A chain in a grill's drive is tightened by an idler wheel, which needs a fixed pin to turn on. Design that pin.

Distances are from the outer face of the 1 mm steel wall that carries it. The wheel's stainless hub has a 7.02 mm bore and reaches from 2 to 14 mm, with the chain's plane at 12 mm. An M4 screw runs along the axis and through a 4.5 mm wide slot in the wall. A 9 mm washer lies under its head at the outer end. To set the tension, the screw is eased, the pin is slid along the slot, and the screw is tightened again. The wheel must still turn freely when the screw is tight.

The chain pulls with at most 69 N in each run. The wheel turns at 5 rpm, and a drop of oil reaches the bore at service. One per grill, 3,000 a year.

The pin has to take the screw's clamping force itself, so that the hub is never squeezed. I make it a sleeve 14.3 mm long, 0.3 mm longer than the hub's outer end needs, with a 4.2 mm bore for the screw.

Brass C360 runs well against a stainless hub with little oil and turns cleanly from bar in one holding. The running diameter is 6.94 mm, 0.08 mm under the hub's bore. Even with both chain runs at full pull, 138 N on 6.94 x 12 mm averages only 1.7 MPa.

At the wall a 13 mm flange bridges the slot and keeps the sleeve square. The same 138 N at 12 mm tilts it with about 1,660 N·mm; at the flange's 6.5 mm radius, roughly 260 N of screw force holds that. The flange is 1.8 mm thick and so leaves 0.2 mm beside the hub.

CAD program (CadQuery, mm):

```python
"""Idler sleeve."""

import cadquery as cq

WALL_T = 1
SHAFT_D = 7
HUB_U = 3
HUB_L = 12
SLEEVE_D, SLEEVE_BORE, SLEEVE_FLANGE = SHAFT_D - 0.06, 4.2, 13  # the idler runs on it
SLEEVE_FLANGE_T, SLEEVE_L = HUB_U - WALL_T - 0.2, HUB_U + HUB_L + 0.3 - WALL_T

sleeve = (
    cq.Workplane("XY")
    .circle(SLEEVE_FLANGE / 2)
    .extrude(SLEEVE_FLANGE_T)
    .union(cq.Workplane("XY").circle(SLEEVE_D / 2).extrude(SLEEVE_L))
    .faces(">Z")
    .workplane()
    .hole(SLEEVE_BORE)
)

result = sleeve
```
